We need the base of a reusable surgical clamp, 1,500 a year. A hard cone, 30 degrees a side, is pulled up into an opening in it and crushes skin along a narrow line 29 mm across, 0.8 mm below the top face.

Measured back from the cone's axis:
- At 28.5 mm a rocking arm stands on a ridge of 1.5 mm radius, 14 mm long, whose lowest line is 1.5 mm below the top face. Gloved hands may set it down 4 mm too far back, and it should find its place.
- At 84.5 mm stands a steel stud, with a 7 mm shoulder on the top face and a 5.45 mm end below it. It must never come loose.
- The arm's tail above is 22 mm wide at the front, 18 mm at the rear, and ends at 97.5 mm.

Worst load: cone 1,600 N up, ridge 2,414 N down, stud 814 N up, with no lasting bend. Steam at 132 °C after each use; no crevices. Keep within 50 mm of width.

The ridge sets the thickness. There the plate carries 1,600 N x 28.5 mm = 45.6 N m. The 1.5 mm deep notch takes up most of the 26 mm width, so only 4.5 mm of the 6 mm stock is counted: about 520 MPa. Soft stainless would bend, so it is 420, hardened to 45 HRC.

The blank is laser-cut: a 42 mm round head, blended at 45 mm radius into a tail that narrows from about 26 to 23 mm and covers the arm's width. Opening and notch are milled. The opening keeps a land 0.8 mm high, and below it a 41 degree bevel falls away from the 30 degree cone, so only the edge crushes. The land is ground after hardening.

The notch has a 2 mm radius, so the ridge can rock, and a 20 degree ramp behind it that catches the ridge from about 4.5 mm back. The stud's hole is 5.5 mm, which leaves 0.05 mm for brazing filler and so no crevice.

The model, in FreeCAD:

```python
"""Base plate."""

import FreeCAD as App
import Part
from FreeCAD import Vector
from math import radians, tan

PLATE_T = 6
HEAD_R = 21
BLEND_R = 45
ROOT_W, END_W = 27, 23
CORNER_X, END_X = 95, 98
EDGE_BREAK = 0.3
SEAT_D = 29
SEAT_Z = PLATE_T - 0.8  # the crushing edge, at the foot of the opening's land
BEVEL = 41  # relief under the crushing edge
FULCRUM_X, STUD_X = 28.5, 84.5
NOTCH_R, NOTCH_DEPTH = 2, 1.5  # section of the notch for the arm's ridge
RAMP = 20  # the notch's rear side leads the ridge home
SPIGOT_D, SPIGOT_SINK = 5.5, 6  # the plate's hole for the stud, and its countersink under the shoulder
RIDGE_L = 14


sides = Part.makePolygon([
    Vector(CORNER_X, END_W / 2, 0),
    Vector(0, ROOT_W / 2, 0),
    Vector(0, -ROOT_W / 2, 0),
    Vector(CORNER_X, -END_W / 2, 0),
])
end = Part.Arc(
    Vector(CORNER_X, -END_W / 2, 0),
    Vector(END_X, 0, 0),
    Vector(CORNER_X, END_W / 2, 0),
).toShape()
plate = Part.Face(Part.Wire(sides.Edges + [end])).extrude(Vector(0, 0, PLATE_T))
plate = plate.fuse(Part.makeCylinder(HEAD_R, PLATE_T)).removeSplitter()

corners = [
    e for e in plate.Edges
    if e.BoundBox.ZLength > PLATE_T / 2 and 1 < e.CenterOfMass.x < HEAD_R
]
plate = plate.makeFillet(BLEND_R, corners)
rims = [e for e in plate.Edges if e.BoundBox.ZLength < PLATE_T / 2]
plate = plate.makeChamfer(EDGE_BREAK, rims)

plate = plate.cut(Part.makeCylinder(SEAT_D / 2, PLATE_T))
relief = Part.makeCone(SEAT_D / 2 + SEAT_Z * tan(radians(BEVEL)), SEAT_D / 2, SEAT_Z)
plate = plate.cut(relief)

spigot_hole = Part.makeCylinder(SPIGOT_D / 2, PLATE_T, Vector(STUD_X, 0, 0))
sink = Part.makeCone(
    0, SPIGOT_SINK / 2, SPIGOT_SINK / 2, Vector(STUD_X, 0, PLATE_T - SPIGOT_SINK / 2)
)
plate = plate.cut(spigot_hole).cut(sink)

notch = Part.makeBox(
    RIDGE_L,
    RIDGE_L + 2 * NOTCH_R,
    PLATE_T,
    Vector(-NOTCH_R, -RIDGE_L / 2 - NOTCH_R, -NOTCH_R),
)
notch = notch.makeFillet(NOTCH_R, notch.Edges)
notch.rotate(Vector(0, 0, 0), Vector(0, 1, 0), -RAMP)
notch.translate(Vector(FULCRUM_X, 0, PLATE_T - NOTCH_DEPTH + NOTCH_R))

result = plate.cut(notch)
Part.show(result)
```
